When the knee of a powered leg brace comes straight, a flat cam face closes on a solid plastic block. Without damping it would knock at every step. A small pad in the block has to soften the last degree.

- Datum: middle of a pocket in the block's face, 49.5 mm from the knee's axis.
- Pocket: 8 mm along the radius, 11.4 mm across, 3.2 mm deep, corners R1.5.
- Cam: 12 mm thick; its face ends flush with the block's. Between rounded edges its flat is 8.4 mm wide, and runs from 45 to 59 mm from the knee's axis, so it bears on the block beyond the pocket's outer end.
- At full motor pull the cam presses with up to 500 N. The block must carry this, not the pad, so the pad has to yield until it is flush.
- Sweat, body warmth, thousands of steps a day.
- 300 a year.

One degree at 49.5 mm radius is 0.86 mm, so the pad should stand about that far out of its pocket. At 4 mm thick in a 3.2 mm pocket it stands 0.8 mm proud, and is squeezed by a fifth when the cam meets the block.

Rubber changes shape but hardly changes volume. The squeezed part, 7 × 10 × 0.8 = 56 mm³, must go somewhere. I therefore make the pad 7 × 10 mm, smaller than the pocket; the gap round it holds about 68 mm³. A pad that filled the pocket couldn't sink flush, and would carry the load itself. As the pad sits loosely, it is glued to the pocket's floor; the gap must stay free of glue.

Natural rubber springs back well under repeated squeezing. The pad is a plain block with R1.5 corners, so it is cut from 4 mm sheet and needs no mould. How long it lasts in sweat is to be tested.

The part in OpenSCAD (millimetres):

```openscad
// Knee stop. The origin is the middle of the face toward the cam, 0.8 mm proud of the brief's datum; x runs along the radius, z into the pocket.

$fn = 96;

STOP_T = 4;
STOP_SIZE = [7, 10];
STOP_R = 1.5;

// A block centred on the z axis, its upright edges rounded.
module block(size, height, radius) {
    linear_extrude(height)
        offset(r = radius)
            square([size[0] - 2 * radius, size[1] - 2 * radius], center = true);
}

block(STOP_SIZE, STOP_T, STOP_R);
```
